Two small cameras watch the tip of a surgical robot's drill guide. This part hangs them from the tool adapter, whose sloping face already sets their viewing angle. Forty are needed a year.

Datum: on the adapter's sloping face, x along the view, y across, z out of the face into the adapter.

- Adapter face: x = −17 to 17, y = ±25. Two M4 threads, 9 mm deep, at y = 0, x = −3 and 8.
- Cameras: 29 mm square bodies, 130 g each, 42 mm apart (y = ±21), with bodies from x = −62 to −22. Each has M3 threads 5 mm deep at x = −54 and −32, in the side toward the adapter.
- Lenses are up to 28 mm across, on the bodies' axes, and reach forward to x = 36.
- The view must not shift as the arm turns over.
- Wiped with disinfectant; used under a drape.

The adapter sets the angle, so the part can be a flat plate: 6061-T6, laser-cut, with its screw holes drilled in a jig because they place the cameras. It is then anodised, since many disinfectants stain and pit bare aluminium; strongly alkaline ones attack the anodised coat too, and must be kept off it.

It measures 76 × 72 mm and covers both camera bodies and most of the adapter's face. At 6 mm thick it hardly bends. Both cameras weigh 2.6 N. When they pull the plate away from the face, it bends from the nearer M4 screw, 40 mm from the middle of the cameras' screws, which gives 2.6 × 40³/(3 × 69,000 × 1,296) = 0.0006 mm. The same thickness lets an M3 × 10 screw reach 4 mm into a thread 5 mm deep.

The two M4 screws lie on the centre line. Between the lenses there is a gap of 42 − 28 = 14 mm, and a 7 mm screw head fits there with room on both sides.

The corners are rounded to 5 mm. The only holes are those for the screws. Seven more of 7 mm would save just 4 g, and a cloth does not reach into them; any that the adapter's edge partly covered would also have a ledge that holds dirt.

CAD program (CadQuery, mm):

```python
"""Camera plate."""

import cadquery as cq

CAMERA_Y = 21
CAMERA_T = 6
CAMERA_SCREWS = (-54, -32)
CAMERA_SEAT = (-3, 8)
CLEAR = {3: 3.4, 4: 4.5}

result = (
    cq.Workplane("XY")
    .box(76, 2 * (CAMERA_Y + 15), CAMERA_T)
    .translate((-24, 0, -CAMERA_T / 2))
    .edges("|Z")
    .fillet(5)
)

seat_holes = (
    cq.Workplane("XY")
    .pushPoints([(x, 0) for x in CAMERA_SEAT])
    .circle(CLEAR[4] / 2)
    .extrude(-CAMERA_T)
)
screw_holes = (
    cq.Workplane("XY")
    .pushPoints([(x, y) for x in CAMERA_SCREWS for y in (-CAMERA_Y, CAMERA_Y)])
    .circle(CLEAR[3] / 2)
    .extrude(-CAMERA_T)
)

result = result.cut(seat_holes).cut(screw_holes)
```
